A rocking propeller hub on a drone hangs on one cross pin, which passes through a 6 mm thick post and a flanged sleeve on each side, all bored 4.5 mm and 13.8 mm long together. An M3 x 5 button-head screw at each end has to pull both sleeves tight against the post. On each side the hub loads its sleeve with about 230 N, centred 1.55 mm out from the post's face; it works in rain, and 5,000 are needed a year.

The screws must clamp the sleeves and not bottom on the pin. I therefore make it 13.2 mm long, 0.6 mm shorter than the stack, so each end sits 0.3 mm inside its sleeve.

At 4.47 mm it slides through the 4.5 mm bores by hand. An M3 thread leaves a wall of 0.7 mm. Even if the pin alone took the bending, 230 N × 1.55 mm over a section modulus of 7 mm³ is about 51 MPa, which 303 stainless carries easily without rusting.

I tap it right through. There is no blind hole to clear of chips, and neither end is the wrong one at assembly. Each screw reaches 4.7 mm in, so the two never meet. The rest is plain turning from bar, with a 0.3 mm lead-in at both ends to find the far sleeve.

The part in FreeCAD (millimetres):

```python
"""Pivot pin."""

import FreeCAD as App
import Part
from FreeCAD import Vector

POST_W = 6
PIVOT_FLANGE = 0.8
PIVOT_D = 4.5
PIVOT_BUSH_L = 3
PIVOT_PLAY = 0.05
PIVOT_SLEEVE_L = PIVOT_BUSH_L + 2 * PIVOT_PLAY
PIVOT_L = POST_W + 2 * (PIVOT_SLEEVE_L + PIVOT_FLANGE) - 0.6  # short, so that its screws clamp the sleeves to the post


def ring(outside, bore, length, lead):
    """A bush standing on z = 0, with a lead-in on both outer edges."""
    piece = Part.makeCylinder(outside / 2, length)
    piece = piece.makeChamfer(lead, [e for e in piece.Edges if isinstance(e.Curve, Part.Circle)])
    return piece.cut(Part.makeCylinder(bore / 2, length + 2, Vector(0, 0, -1)))


PIVOT_PIN = (PIVOT_D - 0.03, 3, PIVOT_L, 0.3)  # outside, M3 thread, length, lead-in

result = ring(*PIVOT_PIN)
Part.show(result)
```
